This shell closes the front of a reception robot's torso and carries what visitors use. Zero is the floor at the robot's middle, -y forward.

- Touch monitor, 256 x 164 x 10, with M4 threads on a 75 square at its back: glass centred at (0, -140, 1090), leaning back by 25°. Visitors press on it with up to 40 N.
- Ticket printer, face 110 x 64, body 103 x 57 and 55 deep, with M3 threads at x ±38 in its back: face seated at y -147, z 972.
- A 16 mm push button at (0, -68, 1176), facing up.
- A belt buckle below, held by two 2.9 screws at (±22, 914) from inside. The cable of its display, 3 thick, comes through at (0, 910).
- Shoulder joints pass through at z 1124 and need 69 openings at x ±138.
- The neck needs a collar of 95 up to z 1228, which is 25 above the lower edge of the head's shell.

The shell meets the belt at z 900 and a back shell at y 0. Four 2.9 screws come from the back shell at (±126, 925) and (±110, 1060), each through a spigot of 7 that stands out 1.8. With the head's shell removed, it must come off forward with its devices. 40 a year.

With a recess, a printer box and bosses all facing different ways, this would need a mould with many slides. For 40 a year I print it in PA12 powder, with a 2.5 mm wall, and paint it.

The monitor lies in a recess 0.3 clear all round. A 2.5 mm floor backs it, with four 4.5 holes and a 50 square opening for its cables, so a press on the glass goes into the floor and the housing round it. The printer slides into a box with 2.2 walls and a 2.5 back, and two screws hold it from behind.

The push button's nut, 18 across flats and 20.8 across corners, lies in a round recess of 26. That lets in a deep 18 mm socket or a box spanner, about 25 outside, which also clears the switch's tabs. A recess of 22 would leave 0.6 round the corners, too little for either. The boss round the recess is 32 across and reaches 14 down, so that its front edge runs into the sloping shell; at 11 it would end about 1.5 above the slope and leave a slit.

The shoulder openings and the neck are split at y 0, so the shell comes off forward while the arms stay on. The collar stands inside the head's shell, which therefore has to come off first. Four lugs along the seam take screws from the back.

Large prints shrink unevenly. So each lug has a slot, 7.4 wide and 8.4 long, for a spigot of 7 on the back shell, with 0.7 mm of float either way. All four slots point at the pattern's middle, which centres the halves whatever each has shrunk.

CAD program (CadQuery, mm):

```python
"""Chest front."""

import math
import cadquery as cq

SHOULDER_X = 176
SHOULDER_Z = 1124
SIDES = {1: "left", -1: "right"}
WALL = 2.5
PLAY = 0.3
CHEST = ((835, -158, 158, -137, 95, 2.3), (870, -155, 155, -141, 96, 2.2), (900, -152, 152, -143, 96, 2.2), (950, -144, 144, -145, 96, 2.25), (1000, -136, 136, -144, 95, 2.35), (1050, -132, 132, -132, 93, 2.5),
         (1100, -133, 133, -110, 87, 2.7), (1135, -135, 135, -95, 80, 2.8), (1158, -130, 130, -86, 70, 2.7), (1170, -108, 108, -80, 63, 2.5), (1177, -62, 62, -62, 54, 2.1))
BELT_Z = 870
BELT_H = 30
BUCKLE_Y = -156
BUCKLE_Z, WAIST_Z = BELT_Z + BELT_H / 2, BELT_Z + BELT_H
BUCKLE_SCREWS = [(s * 22, BUCKLE_Z + 29) for s in SIDES]
SCREEN_Y = -140
SCREEN_Z = 1090
SCREEN_LEAN = 25
SCREEN = (256, 164, 10)
SCREEN_RIM = 3
VESA = 75
PRINTER_Y, PRINTER_Z, PRINTER_FACE, PRINTER_BODY, PRINTER_SCREW = -147, 972, (110, 64), (103, 57, 55), 38
SOCKET_X, SOCKET_D, SOCKET_BORE = 138, 84, 69
NECK_D, NECK_TOP, START_AT = 95, 1228, (0, -68, 1176)
SEAM_SCREWS = [(s * x, z) for s in SIDES for x, z in ((126, 925), (110, 1060))]
SEAM_LUG = 12
SPIGOT_SEAT = 7.4
SEAM_FLOAT = 1
PILOT = 2.3
CLEAR = 3.4


def even(rows):
    """Rows at even steps, on curves that pass through the given ones and never overshoot them."""
    rows = [(*r, 0)[:7] for r in rows]
    steps = [math.hypot(b[0] - a[0], max(abs(v - u) for u, v in zip(a[1:5], b[1:5]))) for a, b in zip(rows, rows[1:])]
    rates = [[(v - u) / h for u, v in zip(a, b)] for a, b, h in zip(rows, rows[1:], steps)]
    slopes = [rates[0], *([2 * p * q / (p + q) if p * q > 0 else 0 for p, q in zip(a, b)] for a, b in zip(rates, rates[1:])), rates[-1]]
    out, count = [], min(max(round(sum(steps) / 15), 10), 24)
    for i in range(count):
        s, k = i * sum(steps) / (count - 1), 0
        while k < len(steps) - 1 and s > steps[k]:
            s, k = s - steps[k], k + 1
        t, h = s / steps[k], steps[k]
        out.append([(1 + 2 * t) * (1 - t) ** 2 * a + t * (1 - t) ** 2 * h * p + t * t * (3 - 2 * t) * b + t * t * (t - 1) * h * q for a, b, p, q in zip(rows[k], rows[k + 1], slopes[k], slopes[k + 1])])
    return out


def section(row, mid, count):
    """Points round one row: widest at y = mid, drawn in by its waist at x = 0."""
    z, x0, x1, y0, y1, n, waist = row
    points = []
    for k in range(count):
        t = math.pi / 2 + 2 * math.pi * (k + 0.5) / count
        c, s = math.cos(t), math.sin(t)
        r = (abs(c) ** n + abs(s) ** n) ** (-1 / n)
        x = (x1 - x0) / 2 * r * c
        points.append(cq.Vector((x0 + x1) / 2 + x, mid + (y1 - mid if s > 0 else mid - y0) * r * s * (1 - waist / (1 + (x / 26) ** 2)), z))
    return points


def hoop(points):
    return cq.Wire.assembleEdges([cq.Edge.makeSpline(points, periodic=True, parameters=list(range(len(points) + 1)))])


def skin(rows, inset=0.0, mid=0, count=24):
    """A smooth solid through rows, with its surface moved in by inset."""
    rings, wires = [section(r, mid, count) for r in even(rows)], []
    for k, ring in enumerate(rings):
        below, above = rings[max(k - 1, 0)], rings[min(k + 1, len(rings) - 1)]
        points = [p - (ring[(i + 1) % count] - ring[i - 1]).cross(above[i] - below[i]).normalized() * inset for i, p in enumerate(ring)]
        if k in (0, len(rings) - 1):
            level = sum(p.z for p in points) / count
            points = [cq.Vector(p.x, p.y, level) for p in points]
        wires.append(hoop(points))
    return cq.Solid.makeLoft(wires)


def chest(inset=0.0):
    return skin(CHEST, inset, 0)


def slab(x=(-600, 600), y=(-600, 600), z=(-600, 1600)):
    """A block between the given faces; those left out lie far away."""
    return cq.Solid.makeBox(abs(x[1] - x[0]), abs(y[1] - y[0]), abs(z[1] - z[0]), cq.Vector(min(x), min(y), min(z)))


def rod(d, a, b):
    """A round bar or hole from point a to point b."""
    way = cq.Vector(b) - cq.Vector(a)
    return cq.Solid.makeCylinder(d / 2, way.Length, cq.Vector(a), way)


def rounded(width, height, radius):
    return cq.Sketch().rect(width, height).vertices().fillet(radius).reset()


SCREEN_FRAME = cq.Location((0, SCREEN_Y, SCREEN_Z), (1, 0, 0), 90 - SCREEN_LEAN)


def torso(inset):
    """The chest with its screen housing, shoulder sockets and neck."""
    bezel = rounded(SCREEN[0] + 2 * (SCREEN_RIM - inset), SCREEN[1] + 2 * (SCREEN_RIM - inset), 11 - inset)
    back = rounded(SCREEN[0] - 6 - 2 * inset, SCREEN[1] + 2 - 2 * inset, 26 - inset).moved(cq.Location((0, -20, SCREEN_Z - 7), (1, 0, 0), 90))
    floor = bezel.moved(SCREEN_FRAME * cq.Location((0, 0, -SCREEN[2] - WALL)))
    outlines = [floor, back] if inset else [bezel.moved(SCREEN_FRAME), floor, back]
    housing = cq.Workplane().placeSketch(*outlines).loft(ruled=True)
    sockets = [
        cq.Solid.makeCone(SOCKET_D / 2 + 7 - inset, SOCKET_D / 2 - inset, 40 - inset).moved(
            cq.Plane((s * (SOCKET_X - 40), 0, SHOULDER_Z), (0, 1, 0), (s, 0, 0)).location
        )
        for s in SIDES
    ]
    neck = cq.Workplane(cq.Plane((0, 0, NECK_TOP - 70), (0, 1, 0), (0, 0, 1))).circle(NECK_D / 2 - inset).extrude(70 + inset)
    return cq.Workplane(obj=chest(inset).fuse(housing.val(), neck.val(), *sockets))


def chest_shell():
    outside, room = torso(0), torso(WALL)
    # the collar's flare
    r, z = NECK_D / 2, START_AT[2]
    collar = (
        cq.Workplane("YZ")
        .moveTo(r + 1, z + 10)
        .radiusArc((r + 10, z - 2), -16)
        .lineTo(r + 10, z - 7)
        .lineTo(0, z - 7)
        .lineTo(0, z + 10)
        .close()
        .revolve(360, (0, 0, 0), (0, 1, 0))
    )
    shell = outside.intersect(slab(z=(WAIST_Z, NECK_TOP))).union(collar).cut(room)
    for s in SIDES:
        shell = shell.cut(rod(SOCKET_BORE, (s * (SOCKET_X - 6), 0, SHOULDER_Z), (s * SHOULDER_X, 0, SHOULDER_Z)))
    return shell


front, back = chest_shell().intersect(slab(y=(-300, 0))), PRINTER_Y + PRINTER_BODY[2]

# screen
screen = cq.Workplane(cq.Plane(SCREEN_FRAME))
front = (
    front
    .cut(screen.placeSketch(rounded(SCREEN[0] + 2 * PLAY, SCREEN[1] + 2 * PLAY, 8 + PLAY)).extrude(-SCREEN[2]))
    .cut(screen.placeSketch(rounded(50, 50, 6)).extrude(-SCREEN[2] - WALL - 1))
    .cut(cq.Workplane(cq.Plane(SCREEN_FRAME)).rarray(VESA, VESA, 2, 2).circle(2.25).extrude(-SCREEN[2] - WALL - 1))
)

# printer
front = (
    front
    .union(
        cq.Workplane("XZ", origin=(0, PRINTER_Y, PRINTER_Z))
        .placeSketch(rounded(PRINTER_FACE[0] + 6, PRINTER_FACE[1] + 4, 5))
        .extrude(-16)
    )
    .union(slab((-PRINTER_BODY[0] / 2 - WALL, PRINTER_BODY[0] / 2 + WALL), (PRINTER_Y, back + WALL), (PRINTER_Z - PRINTER_BODY[1] / 2 - WALL, PRINTER_Z + PRINTER_BODY[1] / 2 + WALL)))
    .cut(
        cq.Workplane("XZ", origin=(0, back, PRINTER_Z))
        .rect(PRINTER_BODY[0] + 2 * PLAY, PRINTER_BODY[1] + 2 * PLAY)
        .extrude(PRINTER_BODY[2] + 1)
    )
)
for x, d in ((-PRINTER_SCREW, CLEAR), (0, 36), (PRINTER_SCREW, CLEAR)):
    front = front.cut(rod(d, (x, back - 1, PRINTER_Z), (x, back + 5, PRINTER_Z)))

# buckle
for x, z in BUCKLE_SCREWS:
    front = front.union(rod(9, (x, BUCKLE_Y + 10, z), (x, BUCKLE_Y + 17, z)))
    front = front.cut(rod(CLEAR, (x, BUCKLE_Y, z), (x, BUCKLE_Y + 25, z)))
front = front.cut(rod(7, (0, BUCKLE_Y, WAIST_Z + 10), (0, BUCKLE_Y + 25, WAIST_Z + 10)))

# start button
front = (
    front
    .union(cq.Workplane(origin=START_AT).circle(16).extrude(-14))  # reaches down into the sloping shell in front
    .cut(cq.Workplane(origin=START_AT).circle(8.1).extrude(-20))
    .cut(cq.Workplane(origin=START_AT).circle(10).extrude(6))
    .cut(cq.Workplane(origin=START_AT).workplane(offset=-3).circle(13).extrude(-12))  # lets a socket of 25 round the nut
)

# seam
core = chest(1)
for x, z in SEAM_SCREWS:
    front = front.union(core.intersect(slab((math.copysign(abs(x) - SEAM_LUG / 2, x), 2 * x), (0, -16), (z - SEAM_LUG / 2, z + SEAM_LUG / 2))))
middle = sum(z for _, z in SEAM_SCREWS) / len(SEAM_SCREWS)
for x, z in SEAM_SCREWS:
    slot = (
        cq.Workplane("XZ", origin=(x, 0, z))
        .slot2D(SEAM_FLOAT + SPIGOT_SEAT, SPIGOT_SEAT, math.degrees(math.atan2(z - middle, x)))
        .extrude(2)
    )
    front = front.cut(rod(PILOT, (x, 0, z), (x, -14, z))).cut(slot)

result = front
```
